A small driving camera looks straight ahead from the robot's front, but the panel there leans back by 35° from upright. It needs a housing.

The datum is the crease at the panel's foot; v runs up the slope. The camera body is 30 wide, 26 high and 10 mm deep, with a lens 14 mm across that stands 5 mm ahead of it. The lens axis must be level. Its cable comes through a 32 mm hole in the panel at v = 56. A sign ends at v = 24 and a hatch begins at v = 96, so stay between them. The panel is painted ABS, 3 mm thick, and should get no more holes.

The box faces rain and sun and carries only the camera, about 15 g. Thirty a year.

One face must be upright and the other must follow a 35° slope. At 30 a year a powder-printed PA12 shell gives that wedge without any tool.

The box is 104 mm wide and 44 mm high, and sits between v = 28 and 82, clear of sign and hatch. Its front stands 2 mm behind the crease. The back is open and cut to the slope, so the cable hole lies inside. Walls of 4 mm, and 5 mm at the sides, meet the panel in a land about 5 mm wide all round. That is enough to bond the box on without new holes.

The lens hole is 14.2 mm, 45 mm above the crease and level with the cable hole. A shallow recess, 1 mm deep, surrounds it. The wall there is 3 mm, so the lens stands 2 mm proud and the box does not cut into a wide view. The top edges have 2 mm chamfers.

The box has no clips or screws for the camera, which is glued to the back of the front wall. The 0.1 mm gap round its lens would let rain in towards the cable hole, so the glue is a closed ring of neutral-cure silicone, 5 mm wide, round the lens hole. The camera's face reaches 5.9 mm past the hole above and below, which leaves room for it. The camera is bedded before the box is bonded on, while the back is still open to the hand. The bond on the land runs unbroken all round too.

CAD program (build123d, mm):

```python
"""Camera box, in the robot's frame: x forward, y to its left, z up from the floor. The crease lies at x = 288, z = 645."""

import math
from build123d import *

CREASE_Z = 645
CREASE_HALF, SHOULDER_LEAN = 205, 13
UPPER_FACETS = {"side": ((0, -CREASE_HALF, CREASE_Z), -90, 7), "front": ((288, 0, CREASE_Z), 0, 13), "rear": ((-228, 0, CREASE_Z), 180, 7),
                "front corner": ((222, -CREASE_HALF, CREASE_Z), -42, 9), "rear corner": ((-188, -CREASE_HALF, CREASE_Z), -155, 8),
                "shoulder": ((0, -CREASE_HALF, CREASE_Z), -90, SHOULDER_LEAN), "bonnet": ((288, 0, CREASE_Z), 0, 35), "back": ((-228, 0, CREASE_Z), 180, 26),
                "cheek": ((222, -CREASE_HALF, CREASE_Z), -42, 25), "haunch": ((-188, -CREASE_HALF, CREASE_Z), -155, 27)}
CAMERA_BOX_Z, CAMERA_BOX_X = (668, 712), 286
CUT = Mode.SUBTRACT
UP = (0, 0, 1)
FORE = (1, 0, 0)


def sin(degrees):
    return math.sin(math.radians(degrees))


def cos(degrees):
    return math.cos(math.radians(degrees))


def outline(points):
    """A face through corners (u, v), or (u, v, radius) where they are rounded."""
    spots, stops, edges = [Vector(p[0], p[1]) for p in points], [], []
    for k, (point, here) in enumerate(zip(points, spots)):
        radius = point[2] if len(point) > 2 else 0
        if not radius:
            stops.append((here, None, here))
            continue
        back, on_ = (spots[k - 1] - here).normalized(), (spots[(k + 1) % len(spots)] - here).normalized()
        half = math.acos(back.dot(on_)) / 2
        reach = radius / math.tan(half)
        stops.append((here + back * reach, here + (back + on_).normalized() * (radius / math.sin(half) - radius), here + on_ * reach))
    for (start, middle, end), following in zip(stops, stops[1:] + stops[:1]):
        if middle is not None:
            edges.append(Edge.make_three_point_arc(start, middle, end))
        if (following[0] - end).length > 1e-6:
            edges.append(Edge.make_line(end, following[0]))
    return Face(Wire(edges))


def panel(u0, u1, v0, v1, radius=0):
    return outline([(u0, v0, radius), (u1, v0, radius), (u1, v1, radius), (u0, v1, radius)])


def along_x(face, x0, x1, mode=Mode.ADD):
    """Extrudes a (y, z) sketch."""
    extrude(Plane.YZ.offset(x0) * face, x1 - x0, dir=FORE, mode=mode)


def along_z(face, z0, z1, mode=Mode.ADD):
    """Extrudes an (x, y) sketch."""
    extrude(Plane.XY.offset(z0) * face, z1 - z0, dir=UP, mode=mode)


def on(point, way):
    """A place at that point whose z looks that way."""
    return Plane(origin=point, z_dir=way).location


def rounds(diameter, places, start, end, mode=Mode.ADD):
    """A round boss, or with CUT a hole, along the z of each place."""
    with Locations(*[place * Pos(0, 0, (start + end) / 2) for place in places]):
        Cylinder(diameter / 2, abs(end - start), mode=mode)


def round_x(diameter, spots, x0, x1, mode=Mode.ADD):
    rounds(diameter, [on((0, y, z), FORE) for y, z in spots], x0, x1, mode)


def facet(point, facing, lean):
    """The frame of a facet: x level along it, y up its slope, z outward."""
    return Plane(point, (-sin(facing), cos(facing), 0), (cos(facing) * cos(lean), sin(facing) * cos(lean), sin(lean))).location


UPPER = {name: facet(*sizes) for name, sizes in UPPER_FACETS.items()}
CAMERA_Z = sum(CAMERA_BOX_Z) / 2

foot, top = CAMERA_BOX_Z
with BuildPart() as part:
    along_z(panel(200, CAMERA_BOX_X, -52, 52, 8), foot, top)
    chamfer(part.edges().group_by(Axis.Z)[-1], 2)
    along_z(panel(190, CAMERA_BOX_X - 4, -47, 47, 5), foot + 4, top - 4, CUT)
    split(bisect_by=Plane(UPPER["bonnet"]))
    along_x(panel(-38, 38, foot + 8, top - 8, 6), CAMERA_BOX_X - 1, CAMERA_BOX_X, CUT)
    round_x(14.2, [(0, CAMERA_Z)], CAMERA_BOX_X - 5, CAMERA_BOX_X, CUT)  # the camera is bedded behind it in a closed ring of silicone

result = part.part
```
